A small robot's arm hangs in a steel fork, and we need a cover for one of the fork's cheeks. The same part goes on a driven cheek at one shoulder and an idle one at the other.

Datum: the arm's axis and the cheek's outer face, z outward, mm. The cheek is 2 thick, rounded to 14.5 about the axis, and narrows to 21 wide toward the body, where its base ends at 18.7. It has four M2 threads on a 22.6 circle, the first 15° clockwise from the direction of the body, seen from outside. The body's shell begins 20.2 from the axis.

The driven cheek has four screw heads, 4 across and 0.6 high, on a 14 circle, in line with and square to the base. The idle one has a flange 9.5 across and 0.75 high, under a 7 mm head that reaches z 2.3.

It is seen, and takes the first blow in a sideways fall. Quantity: 10,000 a year.

One shape has to clear two sets of hardware and take a blow. I mould a PC-ABS dome, 40 mm wide with a 2 mm wall, and paint it.

Its skirt reaches 1.9 mm down round the 2 mm cheek, so the steel's rim is hidden and nothing enters the fork. Toward the body a notch passes the cheek with 0.4 mm to spare on each side, and the dome ends at 18.4 mm, 1.8 short of the shell.

In the middle a hollow 11 mm wide takes the idle cheek's flange and screw head. A raised cap, 15 mm across, closes it with 2 mm of plastic.

Four posts stand on the cheek round the threaded holes and pass the driven side's screw heads by about 0.4 mm. The screws bear 3 mm above the steel, so M2 × 5 uses the cheek's full 2 mm of thread. Two fine rings are moulded into the face.

The part in FreeCAD (millimetres):

```python
"""Shoulder cover A."""

import math
import FreeCAD as App
import Part
from FreeCAD import Vector

WALL = 2
DRAFT = 1
RIB_DRAFT = 0.6
SHOULDER_DOME = [(18.6, 20, 20, 18.4, 2, 3), (20, 19.8, 19.8, 18.3, 2, 2.9), (22, 18.5, 18.5, 17.4, 2, 2.6), (23.5, 16.5, 16.5, 16, 2, 2.3), (25.5, 11, 11, 11, 2, 2)]
LINE = 0.8
LINE_DEEP = 0.5
FORK = 18.5  # the cheek's inner face, from the fork's middle
SHEET, BEND, BRACKET_BASE, BRACKET_HALF, BRACKET_R, COVER_CIRCLE, COVER_TURN = 2, 1, 18.7, 10.5, 14.5, 22.6, 75
SMALL = (4.6, 1.7, 2.4, 4.6, 7)


def flipped(outline):
    """The outline mirrored in x."""
    return [(-x, y, r) for x, y, r in reversed(outline)]


def symmetric(side):
    """A whole outline from its right side."""
    return side + flipped([corner for corner in side if corner[0]])


def ring_of(d, count, start=0.0):
    return [(d / 2 * math.cos(a), d / 2 * math.sin(a)) for a in (math.radians(start + 360 * k / count) for k in range(count))]


def contour(outline, z=0.0, inset=0.0, least=0.3):
    """Lines and arcs round the corners of an outline, drawn in by inset; least is the smallest radius left."""
    corners = []
    for before, (x, y, r), after in zip(outline[-1:] + outline[:-1], outline, outline[1:] + outline[:1]):
        u = Vector(x - before[0], y - before[1], 0).normalize()
        v = Vector(after[0] - x, after[1] - y, 0).normalize()
        turn = math.atan2(u.cross(v).z, u.dot(v))
        inward = Vector(-(u + v).y, (u + v).x, 0).normalize()
        tip = Vector(x, y, z) + inward * (inset / math.cos(turn / 2))
        r = max(r - inset * math.copysign(1, turn), least) if r else 0
        leg = r * abs(math.tan(turn / 2))
        corners.append((tip - u * leg, tip + inward * math.copysign(r / math.cos(turn / 2) - r, turn), tip + v * leg))
    edges = []
    for (a, b, c), following in zip(corners, corners[1:] + corners[:1]):
        if (a - c).Length > 1e-6:
            edges.append(Part.Arc(a, b, c).toShape())
        if (following[0] - c).Length > 1e-6:
            edges.append(Part.LineSegment(c, following[0]).toShape())
    return Part.Wire(edges)


def slope(degrees):
    return math.tan(math.radians(degrees))


def peg(x, y, d, z0, z1, draft=RIB_DRAFT):
    """A round pin, d across at z0, that widens toward z1."""
    base, way = Vector(x, y, z0), Vector(0, 0, math.copysign(1, z1 - z0))
    length = abs(z1 - z0)
    if draft:
        return Part.makeCone(d / 2, d / 2 + length * slope(draft), length, base, way)
    return Part.makeCylinder(d / 2, length, base, way)


def running(steps):
    """The running total of the steps, from 0."""
    run = [0.0]
    for step in steps:
        run.append(run[-1] + step)
    return run


def step_at(run, s):
    """The index of the last total that is not above s."""
    return sum(1 for r in run if r <= s) - 1


def spline(points, first, last):
    """A smooth cubic curve through the points at even parameters, with the given end tangents."""
    n = len(points) - 1
    tangents = [first] + [(points[i + 1] - points[i - 1]) * 0.5 for i in range(1, n)] + [last]
    for _ in range(40):
        for i in range(1, n):
            tangents[i] = ((points[i + 1] - points[i - 1]) * 3 - tangents[i - 1] - tangents[i + 1]) * 0.25
    poles = [points[0], points[0] + first * (1 / 3)]
    for i in range(1, n):
        poles.append((points[i] + tangents[i] * (1 / 3)) * 2 - (points[i + 1] - tangents[i + 1] * (1 / 3)))
    poles += [points[n] - last * (1 / 3), points[n]]
    curve = Part.BSplineCurve()
    curve.buildFromPolesMultsKnots(poles, [4] + [1] * (n - 1) + [4], [float(k) for k in range(n + 1)], False, 3)
    return curve.toShape()


def arch(half, depth, fullness, z):
    """Half a superellipse at height z, from +x over y = depth to -x."""
    fine = []
    for k in range(401):
        t = k * math.pi / 400
        c = math.cos(t)
        rise = abs(math.sin(t)) ** (2 / fullness) if 0 < k < 400 else 0
        fine.append(Vector(half * math.copysign(abs(c) ** (2 / fullness), c), depth * rise, z))
    run = running([(b - a).Length for a, b in zip(fine, fine[1:])])
    points = [fine[0]]
    for k in range(1, 12):
        s = run[-1] * k / 12
        i = step_at(run, s)
        points.append(fine[i] + (fine[i + 1] - fine[i]) * ((s - run[i]) / (run[i + 1] - run[i])))
    points.append(fine[-1])
    way = Vector(0, math.copysign(run[-1] / 12, depth), 0)
    return spline(points, way, way * -1)


def even(rows, count):
    """Rows at even steps, on smooth curves through the given ones."""
    steps = [math.hypot(b[0] - a[0], max(abs(v - u) for u, v in zip(a[1:4], b[1:4]))) for a, b in zip(rows, rows[1:])]
    rates = [[(v - u) / h for u, v in zip(a, b)] for a, b, h in zip(rows, rows[1:], steps)]
    slopes = [rates[0], *([2 * p * q / (p + q) if p * q > 0 else 0 for p, q in zip(a, b)] for a, b in zip(rates, rates[1:])), rates[-1]]
    run, out = running(steps), []
    for s in (i * run[-1] / (count - 1) for i in range(count)):
        k = min(step_at(run, s), len(steps) - 1)
        t, h = (s - run[k]) / steps[k], steps[k]
        out.append([(1 + 2 * t) * (1 - t) ** 2 * a + t * (1 - t) ** 2 * h * p + t * t * (3 - 2 * t) * b + t * t * (t - 1) * h * q for a, b, p, q in zip(rows[k], rows[k + 1], slopes[k], slopes[k + 1])])
    return out


def inner_rows(rows, wall, shut):
    """The rows of the room behind a wall. shut: whether the bottom and the top are closed; the room runs past an open end."""
    fine = even(rows, 600)
    beyond = lambda a, b: [[u + (u - v) * k / 10 / abs(a[0] - b[0]) for u, v in zip(a, b)] for k in range(1, 30)]
    reach = fine + ([] if shut[0] else beyond(fine[0], fine[1])) + ([] if shut[1] else beyond(fine[-1], fine[-2]))
    low, high = rows[0][0] + (wall if shut[0] else -0.5), rows[-1][0] - (wall if shut[1] else -0.5)
    out = []
    for row in even(rows, 24):
        z = low + (high - low) * (row[0] - rows[0][0]) / (rows[-1][0] - rows[0][0])
        near = [(r, math.sqrt(wall**2 - (r[0] - z) ** 2)) for r in reach if abs(r[0] - z) < wall]
        out.append([z, *(min(r[i] - back for r, back in near) for i in (1, 2, 3)), *row[4:]])
    return out


def oval(z, half, front, back, full_front, full_back):
    return Part.Wire([arch(half, -front, full_front, z), arch(half, back, full_back, z)])


def dome(rows, wall=0.0):
    """A smooth body along z through its rows, its front toward -y; with wall, the room in it, open below."""
    rows = even(inner_rows(rows, wall, (False, True)) if wall else rows, 30)
    return Part.makeLoft([oval(*row) for row in rows], True, False, False, 8)


def pegs(spots, d, z0, z1, draft=RIB_DRAFT):
    return [peg(x, y, d, z0, z1, draft) for x, y in spots]


COVER_HOLES = ring_of(COVER_CIRCLE, 4, COVER_TURN)


def bracket_cheek():
    """The outline of a cheek, with its axis at the origin and the base toward -y."""
    waist = BRACKET_BASE - SHEET - BEND - 2
    return symmetric([(BRACKET_HALF, -BRACKET_BASE, 0), (BRACKET_HALF, -waist, 2), (BRACKET_R, -5, 10), (BRACKET_R, BRACKET_R, BRACKET_R)])


def shoulder_wells():
    return pegs(COVER_HOLES, 4.3, FORK + 5, FORK + 8, 0)


def shoulder_cap(top):
    """The round cap in the middle, with its far edge rounded."""
    cap = Part.makeCone(7.5, 7.5 - 3 * slope(DRAFT), 3, Vector(0, 0, top - 1))
    return cap.makeFillet(1, [e for e in cap.Edges if e.BoundBox.ZMin > top + 1.99])


def make_shoulder_cover_a():
    """The dome on the fork's cheek; the body lies toward +y. z counts from the fork's middle, so the cheek's outer face is at 20.5."""
    top = SHOULDER_DOME[-1][0]
    part = dome(SHOULDER_DOME).fuse(shoulder_cap(top)).removeSplitter()
    room = dome(SHOULDER_DOME, WALL)
    for boss in pegs(COVER_HOLES, 4.6, FORK + SHEET, top, 15):
        room = room.cut(boss)
    part = part.cut(room)
    part = part.cut(peg(0, 0, 11, top, FORK + 3))
    part = part.cut(shoulder_notch())
    for radius, level in ((7.6, top), (11.8, top - 0.3)):  # lines round the cap and through the screws
        base = Vector(0, 0, level - LINE_DEEP)
        line = Part.makeCylinder(radius + LINE, WALL, base).cut(Part.makeCylinder(radius, WALL, base))
        part = part.cut(line)
    for hole in shoulder_wells() + pegs(COVER_HOLES, SMALL[2], FORK, top, 0):
        part = part.cut(hole)
    return part.removeSplitter()


def shoulder_notch():
    notch = Part.Face(contour(bracket_cheek(), FORK - 1, -0.4)).extrude(Vector(0, 0, SHEET + 1))
    return notch.rotated(Vector(0, 0, 0), Vector(0, 0, 1), 180)


result = make_shoulder_cover_a()
Part.show(result)
```
